Needed: 1,500 a year of the plate that closes the tail end of a ball screw module and carries the screw's floating bearing. Measure x outward from the rail's end face, y from the centreline, z from the rail's base.

- Rail end: M3 threads 7 deep at y ±22, z 4 and 12.5; 3 mm dowels at y ±17, z 4, standing out 5. The nut centres the plate before tightening.
- Bearing: 13 mm outside, x 1 to 6, axis z 15.5. It is fixed on the screw and must slide about 0.1 mm as the screw warms. Behind it are a circlip 11.1 mm across, to x 6.7, and a 6 mm journal, to x 8.5.
- Grease nipple on the carriage at y 9, z 21.5, reached from outside.
- Two 5.5 mm rubber buffers strike the inner face at y ±10, z 14.5, with up to 1,360 N together.
- Cover: two M3, 25 apart, at z 35, x 5.5.
- Room: 50 wide, 15 thick, up to z 45. Workshop dust.

The floating bearing brings no thrust, but the buffers can push with 1,360 N. The plate then pries about its lower edge and loads each upper M3 screw with about 1,360 x 14 / (2 x 12) = 790 N, which it holds. A 10 mm plate milled from aluminium flat bar is enough. It is painted, with the seat and inner face masked.

The seat is 13.01 mm, so the outer ring slides. It runs 7.5 deep, which leaves 1.5 mm behind the bearing and covers the circlip. A 10 mm hole beyond it clears the journal.

The greasing hole is 7 mm. Its lower edge lies at z 18, and the buffer's top at 17.25, so the buffer still lands on solid metal.

M3 x 10 screws sit on 4 mm of plate and engage 6 mm in the rail. Their 6 mm counterbores reach y 25, past the plate's side at 24.8. They would break out raggedly, so each is opened to the side with a clean slot, the lower ones through the corner. Dowel holes are 3.2 mm, to leave play for centring.

The part in build123d (millimetres):

```python
"""Tail plate."""

import math
from build123d import *

PITCH = {2: 0.4, 2.5: 0.45, 3: 0.5, 4: 0.7}
CLEARANCE = {2: 2.2, 2.5: 2.7, 3: 3.4, 4: 4.5}
DRILL_POINT = 140
LEAD_IN = 0.3
EDGE = 0.4
RAIL_L = 200
END_Y = 22
END_Z = (4, 12.5)
END_M = 3
END_HOLES = [(side * END_Y, z) for side in (1, -1) for z in END_Z]
DOWEL_Y = 17
DOWEL_Z = 4
DOWEL_HOLES = [(DOWEL_Y, DOWEL_Z), (-DOWEL_Y, DOWEL_Z)]
DOWEL_HOLE_L, DOWEL_SEAT_D = 5.4, 3.2  # the dowels guide the plate on, and leave it room to be centred by the nut
AXIS_Z = 15.5
HOUSING_W, HOUSING_Z, COVER_Z = 49.6, 0.5, 35
COVER_X, COVER_SPAN, COVER_M, COVER_DEPTH = (-4.5, 205.5), 25, 3, 6  # for an optional cover
TAIL_T, TAIL_SEAT_T, TAIL_SINK_D, TAIL_GAP_W = 10, 4, 6, 4
FLOAT_SEAT_D, FLOAT_SEAT_L, FLOAT_LIP_D = 13.01, 7.5, 10  # the outer ring slides as the screw warms
GUN_HOLE_D = 7  # a grease gun reaches the nipple through it
PORT_Y = 9
PORT_Z = 21.5
DOWN = (Align.CENTER, Align.CENTER, Align.MAX)


def across(x, way=1):
    """The plane across the rail at x that looks along way. Its x and y are the product's y (times way) and z."""
    return Plane((x, 0, 0), x_dir=(0, way, 0), z_dir=(way, 0, 0))


def on_axis(x, way=1):
    """The plane across the screw at x that looks along way, with its x pointing down."""
    return Plane((x, 0, AXIS_Z), x_dir=(0, 0, -1), z_dir=(way, 0, 0))


def drill_depth(m, depth):
    return depth + 1.5 * PITCH[m] + 0.05


def blind_hole(d, depth, mouth=0.0, opened=None):
    """Cutter for a drilled hole below z = 0, with the drill's point and a chamfered mouth. opened: diameter and depth of its tapped or reamed part."""
    top = opened[0] / 2 if opened else d / 2
    upper = [(top + mouth, 0), (top, -mouth)] if mouth else [(top, 0)]
    step = [(top, -opened[1]), (d / 2, -opened[1])] if opened else []
    point = d / 2 / math.tan(math.radians(DRILL_POINT / 2))
    with BuildPart() as hole:
        with BuildSketch(Plane.XZ):
            Polygon((0, 0), *upper, *step, (d / 2, -depth), (0, -depth - point), align=None)
        revolve(axis=Axis.Z)
    return hole.part


def tapped_hole(m, depth, mouth=0.0):
    return blind_hole(m - PITCH[m], drill_depth(m, depth), mouth, (m, depth))


def dowel_seat():
    return blind_hole(DOWEL_SEAT_D, DOWEL_HOLE_L, LEAD_IN)


def lead_in(d, size=LEAD_IN):
    """Cutter for the chamfer at the mouth of a bore below z = 0."""
    with BuildPart() as cone:
        Cone(d / 2 - size, d / 2 + size, 2 * size, align=DOWN)
    return cone.part


with BuildPart() as plate:
    with Locations((0, 0, HOUSING_Z)):
        Box(TAIL_T, HOUSING_W, COVER_Z - HOUSING_Z, align=(Align.MIN, Align.CENTER, Align.MIN))
    chamfer(plate.faces().filter_by(Axis.X).edges(), LEAD_IN)
    with Locations(on_axis(0, -1)):
        Cylinder(FLOAT_SEAT_D / 2, FLOAT_SEAT_L, align=DOWN, mode=Mode.SUBTRACT)
        Cylinder(FLOAT_LIP_D / 2, TAIL_T, align=DOWN, mode=Mode.SUBTRACT)
        add(lead_in(FLOAT_SEAT_D), mode=Mode.SUBTRACT)
    with BuildSketch(across(0)):
        with Locations((PORT_Y, PORT_Z)):
            Circle(GUN_HOLE_D / 2)
        with Locations(*END_HOLES):
            Circle(CLEARANCE[END_M] / 2)
    extrude(amount=TAIL_T, mode=Mode.SUBTRACT)
    # the counterbores break out through the sides, the lower ones through the corners
    with BuildSketch(across(TAIL_SEAT_T)):
        with Locations(*END_HOLES):
            Circle(TAIL_SINK_D / 2)
        with Locations(*[(math.copysign(HOUSING_W / 2, y), z) for y, z in END_HOLES]):
            Rectangle(TAIL_GAP_W, TAIL_GAP_W)
        with Locations(*[(way * (END_Y + TAIL_SINK_D / 2), END_Z[0]) for way in (1, -1)]):
            Rectangle(2 * TAIL_SINK_D, END_Z[0], align=(Align.CENTER, Align.MAX))
    extrude(amount=TAIL_T, mode=Mode.SUBTRACT)
    with Locations(across(0, -1)):
        with Locations(*DOWEL_HOLES):
            add(dowel_seat(), mode=Mode.SUBTRACT)
    with Locations(*[(COVER_X[1] - RAIL_L, way * COVER_SPAN / 2, COVER_Z) for way in (1, -1)]):
        add(tapped_hole(COVER_M, COVER_DEPTH, EDGE), mode=Mode.SUBTRACT)

result = plate.part
```
